Design the rear cover that keeps dust, drips and knocks off a servo motor's encoder, at 20,000 a year and about 95 °C. Measured from the gasket face it closes on, and from the shaft axis, the bracket in front is 80 mm across its flats, each 46 mm wide, and round between them at a radius of 39.7 mm, with M3 threads at (18, 35) and its quarter turns, which start 0.85 mm ahead of the gasket face and are 7 mm deep; the encoder has ears 71 mm across the diagonals up to 27 mm back, a 56.5 mm board up to 34 mm back, and a socket that ends 38 mm back. A lead leaves through the top, 4.65 mm behind the gasket face, in a rubber grommet with a 9.5 mm wide neck, and the cover may reach 50 mm back.

This is a thin box with a fitted outline, so it is die-cast in A380 with 2.5 mm walls. The inside is 38.65 mm deep, which clears the socket by 0.65 mm; the whole cover is 41.15 mm long. Draft is 1° outside and 1.5° inside.

Four columns carry the screws down the inside. Their heads sit in pockets 7 mm deep, so the length works out for a stock screw: 34.15 mm of column, 0.85 mm of gasket and 5 mm of thread make 40 mm. The column holes taper from 5.2 mm at the rim to 3.4 mm under the head, so they can be cast with no drilling. The grommet's notch is 9 mm wide, which squeezes the neck by 0.5 mm. It opens to the rim and widens toward it, so the die needs no side core.

The model, in CadQuery:

```python
"""Encoder cover."""

import math
import cadquery as cq

SIDE, FLAT_W, BODY_L = 80, 46, 160
FLOOR_R = 39.7
GASKET_AT = 118
LEAD_IN = 0.5
DRAFT = 1.5
DRAFT_IN = 3
CAST_R = 1
CLEAR = {2: 2.4, 3: 3.4, 4: 4.5}  # clearance holes by thread
SCREW_X, SCREW_Y = 18, 35  # each flat has one cover screw, toward one end
GASKET_T = 1
GASKET_SQUEEZE = 0.15
COVER_AT = GASKET_AT + GASKET_T - GASKET_SQUEEZE
COVER_L, COVER_WALL, COVER_DRAFT, COVER_R, COVER_EDGE_R = BODY_L - COVER_AT, 2.5, 1, 2, 1
RECESS_DEPTH, RECESS_R, COLUMN_R, COLUMN_MOUTH = 7, 4.5, 5, 5.2
SIGNAL_AT = 123.5
NOTCH_W = 9


def slope(length, angle):
    return length * math.tan(math.radians(angle))


def pinwheel(x, y):
    return [(x, y), (-y, x), (-x, -y), (y, -x)]


COVER_SCREWS = pinwheel(SCREW_X, SCREW_Y)


def plain_outline():
    return (
        cq.Sketch()
        .circle(FLOOR_R)
        .rect(SIDE, FLAT_W)
        .rect(FLAT_W, SIDE)
        .clean()
        .vertices()
        .fillet(COVER_R)
    )


def screw_pockets(z, radius):
    """A round corner about each cover screw, open toward the nearest corner of the cover."""
    size = FLAT_W / 2
    centres = pinwheel(SCREW_X - radius + size / 2, SCREW_Y - radius + size / 2)
    return (
        cq.Workplane("XY", origin=(0, 0, z))
        .pushPoints(centres)
        .rect(size - 2 * radius, size - 2 * radius)
        .offset2D(radius)
    )


def cover_room():
    """The hollow of the encoder cover, round its four screw columns."""
    depth = COVER_L - COVER_WALL
    side, flat = SIDE - 2 * COVER_WALL, FLAT_W - 2 * COVER_WALL
    mouth = (
        cq.Sketch()
        .circle(FLOOR_R - COVER_WALL)
        .rect(side, flat)
        .rect(flat, side)
        .push(COVER_SCREWS)
        .circle(COLUMN_R, mode="s")
        .reset()
        .clean()
        .vertices()
        .fillet(COVER_R)
    )
    pockets = screw_pockets(depth, RECESS_R + COVER_WALL + LEAD_IN).extrude(-RECESS_DEPTH - LEAD_IN, taper=DRAFT_IN)
    return (
        cq.Workplane("XY")
        .placeSketch(mouth)
        .extrude(depth, taper=DRAFT)
        .faces(">Z")
        .edges()
        .fillet(CAST_R / 2)
        .cut(pockets)
    )


def cover_notch():
    """Takes the encoder grommet."""
    r = NOTCH_W / 2
    foot = r + slope(NOTCH_W, DRAFT_IN)
    return (
        cq.Workplane("XZ", origin=(0, SIDE / 2 + 1, SIGNAL_AT - COVER_AT))
        .moveTo(-r, 0)
        .threePointArc((0, r), (r, 0))
        .lineTo(foot, -NOTCH_W)
        .lineTo(-foot, -NOTCH_W)
        .close()
        .extrude(COVER_WALL + 2)
    )


seat = COVER_L - RECESS_DEPTH
screw_hole = cq.Solid.makeCone(COLUMN_MOUTH / 2, CLEAR[3] / 2, seat)
screw_holes = cq.Workplane("XY").pushPoints(COVER_SCREWS).eachpoint(lambda loc: screw_hole.moved(loc), True)

cover = (
    cq.Workplane("XY")
    .placeSketch(plain_outline())
    .extrude(COVER_L, taper=COVER_DRAFT)
    .faces(">Z")
    .edges()
    .fillet(COVER_EDGE_R)
    .cut(cover_room())
    .cut(screw_pockets(COVER_L, RECESS_R).extrude(-RECESS_DEPTH, taper=DRAFT_IN))
)
for hole in screw_holes.vals():
    cover = cover.cut(cq.Workplane(obj=hole))
cover = cover.cut(cover_notch())

result = cover
```
